One long side of a drone's battery well; the same piece, turned round, makes the other. From the well's centre, at the height of its floor (x across, y along, z up, in mm):
- Two packs, 185 wide (x), 300 high and 11 kg each, slide in from above by hand at y = 5 to 151 and -5 to -151. They need 0.5 of play at each side.
- End walls face it at y = ±152. They have M4 clearance holes at x = 108, z = 14, 212 and 234. The well's floor hangs from the lowest, and the frame holds the upper ones.
- A divider stands inside at y = 0, held by 2.9 mm tapping screws at z = 22, 122 and 222.
- Spring latches outside at y = ±78 have M3 holes at z = 220 and 234. They reach in at z = 148.
- The packs' weight in a hard climb puts 310 N on each side.
- Wet and dusty; 400 a year.

This wall guides the packs and also hangs the floor from the frame. I make it from 2 mm 5052 sheet, laser-cut and bent, with its inner face at x = 93 for the 0.5 mm of play. Flanges 25 mm deep turn outward at both ends and lie against the end walls, with 4.5 mm holes to match. Each carries 155 N. It comes in through the single lowest bolt, at about 19 MPa of bearing, and leaves through the two upper bolts, at about 10 MPa; the sheet takes both easily.

The top edge flares outward by 30 degrees over 14 mm. This widens the mouth by some 7 mm on each side, so that 11 kg can be dropped in without careful aim.

Two windows of 100 x 170 mm save weight and let the latches reach the packs. They leave upright strips at the middle and the ends, so both edges of each pack slide on metal all the way down. The latch holes are countersunk on the inside, which keeps the screw heads out of the packs' way.

The model, in CadQuery:

```python
"""Cradle guide. Heights count from the drone's feet: the well's floor is at z = 388."""

import math

import cadquery as cq

CROSS_W = 20
CROSS_Y = (-252, -75, 252)
PACK = (185, 146, 300)
PACK_PLAY = (0.5, 1)  # at each side and each end
GUIDE_T = 2
GUIDE_Z = (391, 632)
GUIDE_FLANGE = 25
GUIDE_WINDOW = 100
END_T = 1.5
WINDOW_Z, FLARE, FLARE_Z, FLARE_L = (425, 595), 30, 639, 14  # the wall's top flares outward and leads the packs in
CRADLE_BOLT_X = 108
CRADLE_BOLT_Z = (600, 622)
TRAY_BOLT_Z = 402
DIVIDER, DIVIDER_SCREW_Z = (20, 8), (410, 510, 610)
LATCH_SCREW_Z = (608, 622)
CLEAR = {3: 3.4, 4: 4.5, 5: 5.5}
SIDES = (-1, 1)

CRADLE_Y = (CROSS_Y[1] + CROSS_W / 2, CROSS_Y[2] - CROSS_W / 2)
CRADLE_L = CRADLE_Y[1] - CRADLE_Y[0]
GUIDE_X, GUIDE_L = PACK[0] / 2 + PACK_PLAY[0], CRADLE_L - 2 * END_T
PACK_OFFSET = (DIVIDER[1] + PACK[1]) / 2 + PACK_PLAY[1]

TRAY_RELIEF = 2


def flared_top(thickness, width):
    """The top of a wall that stands on x = 0, bent toward +x."""

    def bend(radius, angle):
        a = math.radians(angle)
        return (2 * thickness - radius * math.cos(a), FLARE_Z + radius * math.sin(a))

    return (
        cq.Workplane("XZ")
        .moveTo(0, GUIDE_Z[1])
        .lineTo(0, FLARE_Z)
        .threePointArc(bend(2 * thickness, FLARE / 2), bend(2 * thickness, FLARE))
        .polarLine(FLARE_L, 90 - FLARE)
        .polarLine(thickness, -FLARE)
        .lineTo(*bend(thickness, FLARE))
        .threePointArc(bend(thickness, FLARE / 2), bend(thickness, 0))
        .lineTo(thickness, GUIDE_Z[1])
        .close()
        .extrude(width / 2, both=True)
    )


def wall_windows(width, middles):
    return (
        cq.Workplane("YZ", origin=(GUIDE_X, 0, 0))
        .pushPoints([(y, sum(WINDOW_Z) / 2) for y in middles])
        .rect(width, WINDOW_Z[1] - WINDOW_Z[0])
        .extrude(GUIDE_T)
        .edges("|X")
        .fillet(15)
    )


GUIDE_LIP = GUIDE_L - 4 * GUIDE_T - 2 * TRAY_RELIEF
GUIDE_HOLES = [(CRADLE_BOLT_X, z) for z in (TRAY_BOLT_Z, *CRADLE_BOLT_Z)]
LATCH_HOLES = [(s * PACK_OFFSET, z) for s in SIDES for z in LATCH_SCREW_Z]
COUNTERSINK = 6.8  # for ISO 10642 M3

guide = (
    cq.Workplane("XY", origin=(GUIDE_X, 0, GUIDE_Z[0]))
    .box(GUIDE_FLANGE, GUIDE_L, GUIDE_Z[1] - GUIDE_Z[0], centered=(False, True, False))
    .edges("|Z and <X")
    .fillet(2 * GUIDE_T)
    .faces(">X or >Z or <Z")
    .shell(-GUIDE_T)
    .union(flared_top(GUIDE_T, GUIDE_LIP).translate((GUIDE_X, 0, 0)))
    .cut(wall_windows(GUIDE_WINDOW, (-PACK_OFFSET, PACK_OFFSET)))
)

divider_holes = (
    cq.Workplane("YZ", origin=(GUIDE_X, 0, 0))
    .pushPoints([(0, z) for z in DIVIDER_SCREW_Z])
    .circle(CLEAR[3] / 2)
    .extrude(GUIDE_T)
)
bolt_holes = (
    cq.Workplane("XZ")
    .pushPoints(GUIDE_HOLES)
    .circle(CLEAR[4] / 2)
    .extrude(GUIDE_L / 2, both=True)
)

result = (
    guide.cut(divider_holes)
    .cut(bolt_holes)
    .faces("<X")
    .workplane(origin=(GUIDE_X, 0, 0))
    .pushPoints(LATCH_HOLES)
    .cskHole(CLEAR[3], COUNTERSINK, 90, depth=GUIDE_T)
)
```
